Twelve times a year we need the floor of a battery bay in a rail inspection robot, lying between walls 452 mm apart and reaching from 180 to 1,010 mm from the robot's middle. With x from that middle and y from the bay's centreline, it screws up to M4 threads in cross plates at x 185, 222, 613.5 and 1,005, y 0 and ±170; it holds a 10.5 kg battery that lies 3.5 mm above it, centred at x 417.75, whose straps press it down with about 500 N and need upright M4 threads at x 327.75 and 507.75, y ±138, as do its end stops at x 238.25 and 597.25, y ±60. A sensor hanger hangs below on M5 threads at x 376.5, y ±20, M4 tray mounts stand at x 655 and 945, y ±150, 25 mm cable grommets go at (540, −145) and (982, ±40), and any rain that gets in must run out.

A flat sheet does this job, so I laser-cut it from 2 mm 5052-H32, which is soft enough for self-clinching studs to press into.

- **Fit:** it is 830 × 451 mm. The 0.5 mm left at each wall lets it go in without force, and sealant fills the seam.
- **Battery studs:** M4 studs pressed in from below stand up for the straps and end stops, so their nuts go on from above.
- **Hanger studs:** these 5 mm holes take studs from above. Their heads lie flush, which the 3.5 mm under the battery demands.
- **Drains:** six 5 mm holes lie near the walls at y ±205, one pair in each space between the cross plates, so each space can drain.

The stud and drain holes are drilled after laser cutting.

The model, in build123d:

```python
"""Left floor.

Origin in the middle of its underside, 595 mm from the robot's middle. Here x runs towards that middle,
so the brief's x is 595 less this one; y is the brief's, and z points up into the bay.
"""

from build123d import *

CLEAR = {3: 3.4, 4: 4.5, 5: 5.5, 6: 6.6, 8: 9.0}  # ISO 273 medium
STUD_D = 4
TRACK = 2050
FRAME_T = 30
BEAM_X = (TRACK - FRAME_T) / 2
BEAM_Y = 230
WALL_T = 4
INSIDE_Y = BEAM_Y - WALL_T
SLOT_PITCH = 79
SLOT_FIRST = 258
SLOT_COUNT = 10
WEB_X = [SLOT_FIRST + (k + 0.5) * SLOT_PITCH for k in range(SLOT_COUNT - 1)]
RIB_T = 10
CENTRE_PLATE_X, END_PLATE_X = 185, BEAM_X - RIB_T / 2
BULKHEAD_X = (222, WEB_X[4])
RIB_X = (CENTRE_PLATE_X, *BULKHEAD_X, END_PLATE_X)
FLOOR_T, FLOOR_PLAY = 2, 0.5  # it keeps this far off each wall
FLOOR_SCREW_Y = (-170, 0, 170)
FLOOR_L = BEAM_X - CENTRE_PLATE_X + RIB_T / 2
FLOOR_X = BEAM_X - FLOOR_L / 2
DRAIN_D, DRAINS = 5, [(x, side * 205) for x in (203, 300, 800) for side in (-1, 1)]
LINER_X = ((BULKHEAD_X[0] + BULKHEAD_X[1]) / 2, (BULKHEAD_X[1] + END_PLATE_X) / 2)
GROMMET_HOLE = 25
BAR_GROMMET, LAMP_GROMMET, MOTOR_GROMMETS = (540, -145), (982, -40), {"front": (440, -180), "rear": (440, 25)}
FLOOR_GROMMETS = [BAR_GROMMET, LAMP_GROMMET, (LAMP_GROMMET[0], -LAMP_GROMMET[1])]
HANGER_X = WEB_X[1]
BRACE_SCREW_Y = (20, 170)
BRACE_STUD_D = 5
BATTERY_SIZE, BATTERY_X = (330, 240, 150), -LINER_X[0]
STRAP_FOOT = 26
STRAP_PITCH = 180
STRAP_PLAY = 1
CHOCK_STUD = (60, 14)
CHOCK_X = (BATTERY_SIZE[0] + STRAP_PLAY) / 2
TRAY_X = 800
MOUNTS = [(x, y) for x in (-145, 145) for y in (-150, 150)]
BOTH = (-1, 1)


def holes(diameter, spots):
    """Round holes in the open sketch."""
    with Locations(*spots):
        Circle(diameter / 2, mode=Mode.SUBTRACT)


STRAP_STUDS = [(BATTERY_X + a * STRAP_PITCH / 2, b * (BATTERY_SIZE[1] / 2 + STRAP_FOOT - 8)) for a in BOTH for b in BOTH]
CHOCK_STUDS = [(BATTERY_X + a * (CHOCK_X + CHOCK_STUD[1]), b * CHOCK_STUD[0]) for a in BOTH for b in BOTH]
side = -1
studs = STRAP_STUDS + CHOCK_STUDS

def shifted(spots):
    return [(side * (x - FLOOR_X), y) for x, y in spots]

with BuildPart() as sheet:
    with BuildSketch():
        Rectangle(FLOOR_L, 2 * (INSIDE_Y - FLOOR_PLAY))
        holes(CLEAR[4], shifted((x, y) for x in RIB_X for y in FLOOR_SCREW_Y))
        holes(BRACE_STUD_D, shifted((HANGER_X, end * BRACE_SCREW_Y[0]) for end in BOTH))
        holes(CLEAR[4], shifted((TRAY_X + x, y) for x, y in MOUNTS))
        holes(GROMMET_HOLE, shifted(FLOOR_GROMMETS + [*MOTOR_GROMMETS.values()] * (side > 0)))
        holes(DRAIN_D, shifted(DRAINS))
        holes(STUD_D, [(x - side * FLOOR_X, y) for x, y in studs])
    extrude(amount=FLOOR_T)

result = sheet.part
```
